- Carries the weighing cell, upper case and feet of an analytical balance; 3,000 a year.
- Datum: pan axis at bench level; x right, y rearward, z up, in mm.
- Cell: underside at z 20, y -8 to 141. It is held only around y 71, by four M4 screws from below (x ±9, y 66 and 76) and 3 mm dowels at y 64 and 78.
- Cell's hood: open below, y -18 to 144.5; feet at z 20, screws at (±52, 0) and (±52, 124).
- Upper case: edge at z 56, 213 wide, y -181 to 153, falling 11° ahead of y -80. Its screw bosses end at z 51, at (±86, -100) and (±66, 92).
- Two M6 levelling feet at (±82, -161); their wheels reach z 15 and must rise 3 mm.
- A 2 kg bottle and the pan put 21 N on the cell at the datum.
- All other parts weigh 4.3 kg; the limit is 6.5 kg.

Cell, case and feet all refer to this part, so it must be stiff within 2.2 kg. I estimate 450 cm³: 1.2 kg in A380, but 3.2 kg in iron. At 3,000 a year a die-casting tool pays. Walls are 3.5 mm and the floor 4 mm; the cell's seat and the feet's threads are machined.

In front the underside lies at z 19, 4 mm above the wheels. Carried rearward at that height, the floor would foul the cell, so from y -76 it drops to z 7. Ribs there stop at z 16, 4 mm below the cell.

Only the seat touches the cell, and takes 21 N × 71 mm = 1.5 N·m. A pocket beneath leaves 4 mm of metal and hides the screw heads. Bosses give the M6 feet 11 mm of thread, where the floor alone gives 4.

A third foot is cast on at the rear: three points can't rock. A 2 mm tongue around the edge locates the case. The rear wall has two shallow recesses; behind them it is 2.5 to 3.1 mm thick, which still casts well.

The part in build123d (millimetres):

```python
"""Base."""

import functools
from math import cos, radians, tan
from build123d import *

HALF_W, FRONT, REAR, CORNER_R, FRONT_ARC_R = 106.5, -181, 153, 14, 720
SEAM, KINK, SEAM_FALL = 56, -80, 11  # the seam is level behind KINK and falls to the front
CASE_DRAFT = 7
BASE_WALL, BASE_FLOOR, BASE_DRAFT, BASE_REAR_DRAFT = 3.5, 4, 9, 3
BELLY, KEEL, KEEL_W, KEEL_FRONT = 19, 7, 84, -76
RECESS_X, RECESS_Z, RECESS_SIZE, RECESS_DEEP = 41, 35, (60, 34), 3.5
REAR_FOOT_Y = 141
FEET = [(-82, -161), (82, -161)]
FOOT_BOSS_TOP = 30
SEAT = (-16.5, 16.5, 59.5, 83)
COLUMNS, COLUMN_TOP = [(-86, -100), (86, -100), (-66, 92), (66, 92)], 51  # case screws
CELL_LOW = 20
CELL_SCREWS, CELL_DOWELS = [(x, y) for x in (-9, 9) for y in (66, 76)], [(0, 64), (0, 78)]
DOWEL_FREE = 3.02
SHIELD_RIM = 52
SHIELD_Y = (-18, 144.5)
SHIELD_SCREWS = [(x, y) for x in (-SHIELD_RIM, SHIELD_RIM) for y in (0, 124)]


def rect(x0, x1, y0, y1):
    return [(x0, y0), (x1, y0), (x1, y1), (x0, y1)]


def stack(*levels):
    """A ruled loft through (outline, z) levels."""
    return Solid.make_loft([Wire.make_polygon([(x, y, z) for x, y in outline]) for outline, z in levels], ruled=True)


def grown(outline, by):
    """An anticlockwise outline with each side moved outward."""
    normals = [Vector(b[1] - a[1], a[0] - b[0]).normalized() for a, b in zip(outline, outline[1:] + outline[:1])]
    moves = [(m + n) * (by / (1 + m.dot(n))) for m, n in zip(normals[-1:] + normals, normals)]
    return [(x + m.X, y + m.Y) for (x, y), m in zip(outline, moves)]


def prism(outline, z0, z1, draft=0):
    """An outline drawn at z0 and carried to z1, narrowing by the draft."""
    return stack((outline, z0), (grown(outline, -abs(z1 - z0) * tan(radians(draft))), z1))


def pin(at, d, z0, z1, draft=0):
    """A round boss or hole, d across at z0, narrowing by the draft toward z1."""
    plane, h = Plane((*at, z0), z_dir=(0, 0, 1 if z1 > z0 else -1)), abs(z1 - z0)
    return Solid.make_cone(d / 2, d / 2 - h * tan(radians(draft)), h, plane) if draft else Solid.make_cylinder(d / 2, h, plane)


def turned(profile):
    """A closed (r, z) profile revolved about z."""
    with BuildPart() as body:
        with BuildSketch(Plane.XZ):
            with BuildLine():
                Polyline(*profile, close=True)
            make_face()
        revolve()
    return body.part


def bowed(half_w, length, corner):
    """A plan from y = 0 forward, with the housing's bowed front."""
    with BuildSketch() as plan:
        Rectangle(2 * half_w, length, align=(Align.CENTER, Align.MAX))
        with Locations((0, FRONT_ARC_R - length + 0.01)):
            Circle(FRONT_ARC_R, mode=Mode.INTERSECT)
        fillet(plan.vertices().group_by(Axis.Y)[0], corner)
    return plan.face()


def hull(start, rise, draft, inset=0, rear_draft=None):
    """The housing's plan, carried from start to rise above the seam and leaning in by the draft."""
    fronts, rears = [], []
    for h in (start, rise):
        run = h if rise > 0 else -h
        side, back = inset + run * tan(radians(draft)), inset + run * tan(radians(rear_draft or draft))
        level = Pos(0, KINK, SEAM + h)
        nose = bowed(HALF_W - side, (KINK - FRONT - side) / cos(radians(SEAM_FALL)), CORNER_R - inset)
        fronts.append((level * Rot(X=SEAM_FALL) * nose).outer_wire())
        with BuildSketch() as tail:
            Rectangle(2 * (HALF_W - side), REAR - back - KINK, align=(Align.CENTER, Align.MIN))
            fillet(tail.vertices().group_by(Axis.Y)[-1], CORNER_R - inset)
        rears.append((level * tail.face()).outer_wire())
    return Solid.make_loft(fronts, ruled=True).fuse(Solid.make_loft(rears, ruled=True))


def base_form(inside):
    """The base's outer body, or the room in it."""
    wall, floor = (BASE_WALL, BASE_FLOOR) if inside else (0, 0)
    with BuildPart() as form:
        add(prism(rect(-120, 120, -200, 200), BELLY + floor, 70))
        add(prism(rect(floor - KEEL_W - 1, KEEL_W + 1 - floor, KEEL_FRONT + floor, 200), BELLY + floor, KEEL + floor, 6))
        add(hull(3 if inside else 0, -52, BASE_DRAFT, wall, BASE_REAR_DRAFT), mode=Mode.INTERSECT)
        rim = form.edges().filter_by(lambda e: abs(e.center().Z - BELLY - floor) + e.bounding_box().size.Z < 0.01)
        fillet([e for e in rim if abs(e.center().X) > KEEL_W + 2 or e.center().Y < KEEL_FRONT - 5], 1.5 if inside else 3)
    return form.part


def rear_recess(x):
    """One of the two shallow panels in the rear wall; it runs on outward."""
    with BuildPart() as recess:
        with BuildSketch(Plane.XZ.offset(-(REAR + 1))):
            with Locations((x, RECESS_Z)):
                RectangleRounded(RECESS_SIZE[0] + 1, RECESS_SIZE[1] + 1, 4.5)
        extrude(amount=RECESS_DEEP + 2, taper=12)
    return recess.part


@functools.cache
def base_outside():
    with BuildPart() as body:
        add(base_form(False))
        add(turned([(0, 0), (2.5, 0), (4, 1.5), (4.5, KEEL + 1), (0, KEEL + 1)]).moved(Pos(0, REAR_FOOT_Y)))
        add([rear_recess(-RECESS_X), rear_recess(RECESS_X)], mode=Mode.SUBTRACT)
        add([pin(at, 9.4, COLUMN_TOP - 3, 0, -1.5) for at in COLUMNS], mode=Mode.SUBTRACT)  # screw wells
        add(prism(rect(-13.5, 13.5, 61.5, 80.5), CELL_LOW - 4, 0, -3), mode=Mode.SUBTRACT)  # under the cell's seat
    return body.part


@functools.cache
def make_base():
    with BuildPart() as room:
        add(base_form(True))
        with BuildPart(mode=Mode.SUBTRACT):
            add([pin(at, 14.4, COLUMN_TOP, 0, -1.5) for at in COLUMNS])
            add([pin(at, 12, FOOT_BOSS_TOP, 0, -2) for at in FEET])
            add([pin(at, 8, CELL_LOW, 0, -2) for at in SHIELD_SCREWS])
            add(prism(rect(*SEAT), CELL_LOW, 0, -3))
            add([prism(rect(-100, 100, y - 1, y + 1), CELL_LOW - 4, 0, -2) for y in (-40, 30, 110)])
            add([prism(rect(x - 1, x + 1, KEEL_FRONT - 5, 160), CELL_LOW - 4, 0, -2) for x in (-28, 28)])
            add(prism(rect(-90, 90, REAR - RECESS_DEEP - 3.5, 160), SEAM - 2, 0, -1))  # backs the recesses
        fillet(room.faces().group_by(Axis.Z)[0].edges(), 1)
        rim = prism(rect(-SHIELD_RIM - 1.5, SHIELD_RIM + 1.5, SHIELD_Y[0], 160), CELL_LOW, 0, -2)  # closes the cell's shield below
        add(rim - prism(rect(1.5 - SHIELD_RIM, SHIELD_RIM - 1.5, SHIELD_Y[0] + 3, 170), CELL_LOW, 0, 2), mode=Mode.SUBTRACT)
    with BuildPart() as base:
        add(base_outside())
        add(hull(-1, 2, CASE_DRAFT, 1.8))  # the tongue that locates the case
        add(room.part, mode=Mode.SUBTRACT)
        add([pin(at, 4.9, COLUMN_TOP, COLUMN_TOP - 4, 2) for at in COLUMNS], mode=Mode.SUBTRACT)
        add([pin(at, 6, FOOT_BOSS_TOP, 0) for at in FEET], mode=Mode.SUBTRACT)  # M6
        add([pin(at, 4.5, CELL_LOW, CELL_LOW - 5) for at in CELL_SCREWS], mode=Mode.SUBTRACT)
        add([pin(at, DOWEL_FREE, CELL_LOW, CELL_LOW - 5) for at in CELL_DOWELS], mode=Mode.SUBTRACT)
        add([pin(at, 2.5, CELL_LOW, CELL_LOW - 9) for at in SHIELD_SCREWS], mode=Mode.SUBTRACT)
    return base.part


result = make_base()
```
